A spray nozzle is aimed by hand on a ball head. This part retains the ball from above and gives the lock something to press it against.

Heights in mm from the ball's centre:
- Ball 14 across, with a 6 mm stud pointing up. It enters from below.
- A plunger 14 across pushes it up with about 800 N (estimate) when locked.
- The collar's top face is at -10. It has an M20 × 1 thread 9 deep, then a 19 bore to 14 deep. A set screw from the side bears at -21.5 on a plain surface 18 across.
- The stud tilts 30 degrees all round and is stopped there. On one side it must also fold down level.
- Stay within the collar's 29 diameter.
- The head is out in corrosive mist and is handled often.

Ten a year.

Everything but one opening is round, so the socket is turned from free-cutting brass. It runs well against a stainless ball, and chrome plating protects it from the mist.

The 14.2 mm bore admits ball and plunger from below. It ends in a cone that leans 30 degrees to the axis and touches the ball 3.5 mm above its centre. There each newton of lift presses the ball with two newtons around the ring, which raises the locking friction. The mouth is 11.8 mm wide and its edge 4.2 mm above the centre, so the 6 mm stud meets it at 30 degrees of tilt.

A notch 6.6 mm wide, cut down to 4.5 mm below the centre, lets the stud fold level on one side. It interrupts less than a fifth of the contact ring.

The shank is 13.5 mm long, 0.5 short of the collar's ledge, so the shoulder seats first. Below the thread it is 18 mm across for the set screw.

The part in build123d (millimetres):

```python
"""Ball socket."""

from math import cos, radians, sin, tan
from build123d import *

COLLAR_Z = 103
COLLAR_H = 25
SOCKET_THREAD = 20
BALL_D = 14
BALL_Z = 138
STUD_D = 6
BALL_SWING = 30
SOCKET_D, SOCKET_LIP, SOCKET_ROUND, SOCKET_BORE = 22, 4.2, 3.5, 14.2
SOCKET_SHOULDER = COLLAR_Z + COLLAR_H - BALL_Z  # the socket's heights count from the ball's centre
SOCKET_NOSE_D, SOCKET_SHANK, SOCKET_THREAD_L, RELIEF = 18, 13.5, 8, 2
NOTCH_W = 6.6
NOTCH_Z = -4.5
NOTCH_R = 3
SOCKET_SEAT_ANGLE = 30
MOUTH_R = SOCKET_LIP * tan(radians(BALL_SWING)) + STUD_D / 2 / cos(radians(BALL_SWING))
CUT = Mode.SUBTRACT


def turned(*points):
    """The half section of a round piece, from (radius, height)."""
    with BuildSketch(Plane.XZ) as section:
        with BuildLine():
            Polyline(*points, close=True)
        make_face()
    return section.sketch


def socket_seat():
    """The two ends of the cone that bears on the ball, from the bore to the mouth."""
    a = radians(SOCKET_SEAT_ANGLE)
    return [(r, (BALL_D / 2 - r * cos(a)) / sin(a)) for r in (SOCKET_BORE / 2, MOUTH_R)]


r, thread, nose, z = SOCKET_D / 2, SOCKET_THREAD / 2, SOCKET_NOSE_D / 2, SOCKET_SHOULDER
with BuildPart() as socket:
    revolve(turned((SOCKET_BORE / 2, z - SOCKET_SHANK), (nose - 0.5, z - SOCKET_SHANK), (nose, z - SOCKET_SHANK + 0.5), (nose, z - SOCKET_THREAD_L - 1),
                   (thread, z - SOCKET_THREAD_L), (thread, z - RELIEF), (nose, z - RELIEF), (nose, z), (r, z), (r, SOCKET_LIP), (MOUTH_R, SOCKET_LIP), *socket_seat()[::-1]))
    fillet(socket.edges().group_by(Axis.Z)[-1].sort_by(SortBy.RADIUS)[-1], SOCKET_ROUND)
    with BuildSketch(Plane.XZ):  # the notch through which the stud folds down
        with Locations((0, NOTCH_Z)):
            RectangleRounded(NOTCH_W, SOCKET_D, NOTCH_R, align=(Align.CENTER, Align.MIN))
    extrude(amount=SOCKET_D, mode=CUT)

result = socket.part
```
